The outer side of a toy robot's right thigh carries a decorative panel in the accent colour. Places are (y, z): y toward the robot's back, z above the floor, in mm.

- The thigh's skin is gently rounded. Its highest line stands 14.4 mm from the leg's seam at z = 105, 12.6 at 119.5, 10.1 at 135 and 6.8 at 147. The panel follows it.
- At z = 105 the thigh reaches from y = -23 to 13.8; at z = 142 from -13 to 16.6. The knee joint needs everything below z = 100.
- Two 2.1 mm holes go through the thigh's 1.8 mm wall at (2, 121) and (-5, 109).
- It should look stepped and technical, and give little for fingers to grip.
- It stays on under a 90 N pull.
- Needed: 200,000 a year.

The panel is for looks, but a child must not get it off. I mould it in dyed ABS, which bonds to an ABS thigh with solvent cement. Three 2 mm pegs reach 3 mm below the skin, through the wall, so cement can grip them on both sides of it. If they share 90 N evenly, they carry 90 / 9.4 mm² = 9.6 MPa.

But the thigh's two holes both sit low, 7 and 19 mm above the panel's bottom edge. With pegs in these alone, a 90 N pull at the top edge, 44 mm up, prises the panel about the bottom one and puts 90 × 44 × 19 / (19² + 7²) = 184 N on the upper peg. That is 58 MPa, and ABS yields at about 40. So the third peg stands near the top, at (0, 141), and I ask the thigh's designer for a third 2.1 mm hole there. This peg carries the most, 90 × 44 × 39 / (39² + 19² + 7²) = 80 N: 25 MPa in the peg and 80 / (π × 2 × 1.8) = 7 MPa in the cement in its hole, which a pull test at the top edge must confirm.

The panel is about 44 mm high and 27 mm wide. Its back follows the thigh with a gap of 0.15 mm, and its face stands 2.2 mm proud. A bevel of 1.2 mm round the face and 3° of draft on the sides leave little edge to pull on.

Above z = 124 the face lies 0.5 mm lower, and three slanting grooves of the same depth cross the lower part. They are open toward the outside, so no slide is needed, and about 1.5 mm of plastic is left under them.

CAD program (CadQuery, mm):

```python
"""Right thigh panel."""

import math
import cadquery as cq

DRAFT = 0.75  # bosses, ribs and pockets
PEG_D = 2
PEG_H = 3
TRIM_GAP = 0.15  # under a trim
REACH = 32  # further from a seam than any shell goes


def bar(a, b, width):
    """The outline of a straight strip from a to b."""
    n = cq.Vector(a[1] - b[1], b[0] - a[0]).normalized() * (width / 2)
    return [(p[0] + s * n.x, p[1] + s * n.y) for p, s in ((a, 1), (a, -1), (b, -1), (b, 1))]


def tan(degrees):
    return math.tan(math.radians(degrees))


THIGH_SIDE = [(93, -22.8, 12.5), (105, -23, 13.8), (119.5, -21.4, 15.2), (127.5, -19.5, 16.6), (135, -16.6, 17), (142, -13.2, 16.6), (147.3, -8.6, 14.4),
              (149.8, -2.5, 9)]
THIGH = [(*r, h, 3.5, 2.6, 4, 3) for r, h in zip(THIGH_SIDE, (15.2, 14.4, 12.6, 11.4, 10.1, 8.6, 6.8, 4.2))]
LEAN, CROWN, SOFT = 4, 3, 0.1
PANEL = [(-5.6, 146.6, 2), (8.5, 146.2, 4), (11.4, 139, 6), (9, 113, 12), (1, 101.2, 8), (-12.5, 101.2, 7), (-17.6, 111, 6)]
PANEL_TOP = [(-20, 124), (15, 124), (15, 149), (-20, 149)]  # the upper part lies a step lower
PANEL_STEP, PANEL_BEVEL = 0.5, 1.2
PANEL_T, PANEL_PEGS = 2.2, [(2, 121), (-5, 109), (0, 141)]  # the last holds the top edge against prising
PANEL_RIBS = [bar((-9 + 4 * k, 111.5 - 2.4 * k), (-2.5 + 3.6 * k, 122.5 - 4 * k), 1.6) for k in range(3)]


def inset_corners(points, inset):
    """The corners of an outline, moved inward: one point for a sharp corner, the three of its arc for a round one."""
    flat = [cq.Vector(*p[:2]) for p in points]
    turn = math.copysign(1, sum(a.cross(b).z for a, b in zip(flat, flat[1:] + flat[:1])))
    corners = []
    for k, p in enumerate(flat):
        a, b = (p - flat[k - 1]).normalized(), (flat[(k + 1) % len(flat)] - p).normalized()
        bend = math.atan2(a.cross(b).z, a.dot(b))
        inward = cq.Vector(-(a + b).y, (a + b).x).normalized() * turn
        p = p + inward * (inset / math.cos(bend / 2))
        if len(points[k]) == 2:
            corners.append([p])
            continue
        r = max(points[k][2] - inset * math.copysign(1, bend * turn), 0.2)
        leg = r * abs(math.tan(bend / 2))
        corners.append([p - a * leg, p + (b - a).normalized() * (r / math.cos(bend / 2) - r), p + b * leg])
    return [[(q.x, q.y) for q in corner] for corner in corners]


def contour(points, h, inset=0):
    """A closed outline at height h; a third number in a point rounds that corner."""
    corners = inset_corners(points, inset)
    outline = cq.Workplane("YZ", origin=(h, 0, 0)).moveTo(*corners[-1][-1])
    for corner in corners:
        outline = outline.lineTo(*corner[0])
        if len(corner) == 3:
            outline = outline.threePointArc(corner[1], corner[2])
    return outline.wire().val()


def prism(points, start, end, draft):
    """An outline drawn out from start to end, which narrows by its draft."""
    wires = [contour(points, start), contour(points, end, (end - start) * tan(draft))]
    return cq.Workplane(obj=cq.Solid.makeLoft(wires, True))


def between(rows, s):
    """The row at s, on curves through the given rows that never overshoot them."""
    k = min(max(sum(r[0] <= s for r in rows) - 1, 0), len(rows) - 2)

    def rate(j, i):
        return (rows[j + 1][i] - rows[j][i]) / (rows[j + 1][0] - rows[j][0])

    def slope(j, i):
        p, q = rate(max(j - 1, 0), i), rate(min(j, len(rows) - 2), i)
        return 2 * p * q / (p + q) if p * q > 0 else 0

    step = rows[k + 1][0] - rows[k][0]
    t = (s - rows[k][0]) / step
    return [(1 + 2 * t) * (1 - t) ** 2 * rows[k][i] + t * t * (3 - 2 * t) * rows[k + 1][i] + step * t * (1 - t) * ((1 - t) * slope(k, i) - t * slope(k + 1, i))
            for i in range(8)]


def inset_row(rows, s, inset):
    """The row of the surface that lies inset under the form's own."""
    first, last = rows[0][0], rows[-1][0]
    row = between(rows, min(max(s, first), last))
    near = [(between(rows, t), math.copysign(math.sqrt(max(inset**2 - (t - s) ** 2, 0)), inset))
            for k in range(-20, 21) if first - 1e-6 <= (t := s + inset * k / 20) <= last + 1e-6]
    least, most = (min, max) if inset > 0 else (max, min)
    v0, v1, h = most(r[1] + d for r, d in near), least(r[2] - d for r, d in near), least(r[3] - d for r, d in near)
    moved = v0 - row[1], row[3] - h, row[2] - v1, row[3] - h
    return [s, v0, v1, h, *(max(facet - 0.6 * m, 0.3 * facet) for facet, m in zip(row[4:], moved))]


def section(row):
    """Corners of a section, from the seam over the top and back to the seam."""
    _, v0, v1, h, a0, b0, a1, b1 = row
    fit = min(1, 0.85 * (v1 - v0) / (a0 + a1))
    left, right = v0 + a0 * fit, v1 - a1 * fit
    run = 0.35 * (right - left)
    eave = h - min(run * tan(CROWN), 0.4 * h)
    low0, low1 = max(eave - b0, 0.2 * h), max(eave - b1, 0.2 * h)
    return [(v0, 0), (v0 + min(low0 * tan(LEAN), 0.7 * a0 * fit), low0), (left, eave), (left + run, h), (right - run, h), (right, eave),
            (v1 - min(low1 * tan(LEAN), 0.7 * a1 * fit), low1), (v1, 0)]


def soft_curve(poles):
    """A smooth curve that touches the middle of each inner side of its control polygon."""
    sides = list(zip(poles, poles[1:]))
    points = [poles[0], *[(a + b) * 0.5 for a, b in sides[1:-1]], poles[-1]]
    tangents = [(poles[1] - poles[0]) * 2, *[b - a for a, b in sides[1:-1]], (poles[-1] - poles[-2]) * 2]
    return cq.Edge.makeSpline(points, tangents=tangents, parameters=[float(k) for k in range(len(points))], scale=False)


def hull(rows, inset):
    """The half body of a form on one side of its seam; with an inset, the body that far under its skin. Its ends have draft."""
    fine = [between(rows, rows[0][0] + (rows[-1][0] - rows[0][0]) * k / 200) for k in range(201)]
    run = [0]
    for a, b in zip(fine, fine[1:]):
        run.append(run[-1] + math.hypot(b[0] - a[0], max(abs(b[i] - a[i]) for i in (1, 2, 3))))
    wires, count = [], min(4 * len(rows) - 5, 23)
    for k in range(count):
        length = run[-1] * k / (count - 1)
        j = min(sum(r <= length for r in run) - 1, 199)
        t = (j + (length - run[j]) / (run[j + 1] - run[j])) / 200
        s = rows[0][0] + inset + t * (rows[-1][0] - rows[0][0] - 2 * inset)
        corners = section(inset_row(rows, s, inset))
        poles = [corners[0], *[(a[0] + f * (b[0] - a[0]), a[1] + f * (b[1] - a[1])) for a, b in zip(corners, corners[1:])
                               for f in (SOFT, 1 - SOFT)][1:-1], corners[-1]]
        points = [cq.Vector(h, v, s + h * tan(1.2) * (1 - 2 * t)) for v, h in poles]
        middle = (points[0] + points[-1]) * 0.5
        wires.append(cq.Wire.assembleEdges([soft_curve(points), cq.Edge.makeLine(points[-1], middle), cq.Edge.makeLine(middle, points[0])]))
    # the skin is the largest face; the seam and the ends are closed with flat ones
    skin = max(cq.Solid.makeLoft(wires).Faces(), key=lambda face: face.Area())
    *rails, first, last = sorted(skin.Edges(), key=lambda e: abs(e.positionAt(0.5).x))
    chords = [cq.Edge.makeLine(e.startPoint(), e.endPoint()) for e in (first, last)]
    caps = [cq.Face.makeFromWires(cq.Wire.assembleEdges(edges))
            for edges in ([first, chords[0]], [last, chords[1]], [*rails, *chords])]
    return cq.Workplane(obj=cq.Solid.makeSolid(cq.Shell.makeShell([skin, *caps])).fix())


def height(rows, at):
    """How far the skin stands from the seam over a place."""
    v, along = at
    corners = section(between(rows, along))
    return next((a[1] + (b[1] - a[1]) * (v - a[0]) / (b[0] - a[0]) for a, b in zip(corners, corners[1:]) if a[0] <= v <= b[0]), 0)


def trim(rows, points, thick, pegs, draft):
    """A thin cover that lies on a form, with pegs that are cemented in its wall."""
    cover = prism(points, 0, REACH, draft).cut(hull(rows, -TRIM_GAP))
    for p in pegs:
        start = height(rows, p) - PEG_H
        cover = cover.union(cq.Workplane("YZ", origin=(start, *p)).circle(PEG_D / 2).extrude(REACH - start))
    return cover.intersect(hull(rows, -thick))


def make_left_thigh_panel():
    panel = trim(THIGH, PANEL, PANEL_T, PANEL_PEGS, draft=3)
    outside = max(panel.faces().vals(), key=lambda face: face.Area() * face.normalAt().x)
    panel = panel.newObject(outside.Edges()).chamfer(PANEL_BEVEL)
    skin = hull(THIGH, PANEL_STEP - PANEL_T)
    for sunk in (*PANEL_RIBS, PANEL_TOP):
        panel = panel.cut(prism(sunk, 5, REACH, -DRAFT).cut(skin))
    return panel


result = make_left_thigh_panel().mirror("YZ")
```
